A monitor arm keeps its screen upright through a short link, which passes the movement of a slider in the arm on to the head joint. It connects a hardened 5 mm pin in the slider with a hardened 4 mm pin in the joint, 37 mm away, and swings in slots 3.4 mm wide in both. With the heaviest screen and the arm down, it is pressed endways with 840 N, on a lever of only 9.3 mm about the head's axis, so any slack shows as tilt of the screen. The yearly need is 100,000, greased at assembly.

Slack is the main concern: 0.1 mm at one eye lets the head tip by 0.1 / 9.3 rad = 0.6 degrees. The holes are therefore reamed to 5.1 and 4.1 mm, only 0.1 mm over their pins, and the link is case-hardened so that they stay so.

It is blanked from 16MnCr5, 3 mm thick, which leaves 0.2 mm each side in the slots, and phosphated to hold the grease.

The body is 7.5 mm high. The push gives 840 / (7.5 x 3) = 37 MPa in it, and 840 / (4 x 3) = 70 MPa on the smaller pin, both low for this steel. The eye at the 5 mm pin is 11 mm across. The other keeps the body's height, with 1.7 mm of steel round the hole.

The part in FreeCAD (millimetres):

```python
"""Front link."""

import FreeCAD as App
import Part
from FreeCAD import Vector

FRONT_L = 37
FRONT_T = 3
FRONT_EYES = (11, 7.5)
FRONT_PIN = 4
NOSE_PIN = 5
EYE_PLAY = 0.1
length = FRONT_L
thickness = FRONT_T
eyes = FRONT_EYES
pins = (NOSE_PIN, FRONT_PIN)

r = min(eyes) / 2
z = -thickness / 2

outline = Part.Wire([
    Part.LineSegment(Vector(0, -r, z), Vector(length, -r, z)).toShape(),
    Part.Arc(
        Vector(length, -r, z), Vector(length + r, 0, z), Vector(length, r, z)
    ).toShape(),
    Part.LineSegment(Vector(length, r, z), Vector(0, r, z)).toShape(),
    Part.Arc(Vector(0, r, z), Vector(-r, 0, z), Vector(0, -r, z)).toShape(),
])
part = Part.Face(outline).extrude(Vector(0, 0, thickness))
part = part.fuse(
    Part.makeCylinder(
        max(eyes) / 2, thickness, Vector(length * eyes.index(max(eyes)), 0, z)
    )
).removeSplitter()
for x, pin in zip((0, length), pins):
    part = part.cut(
        Part.makeCylinder((pin + EYE_PLAY) / 2, thickness + 2, Vector(x, 0, z - 1))
    )

result = part
Part.show(result)
```
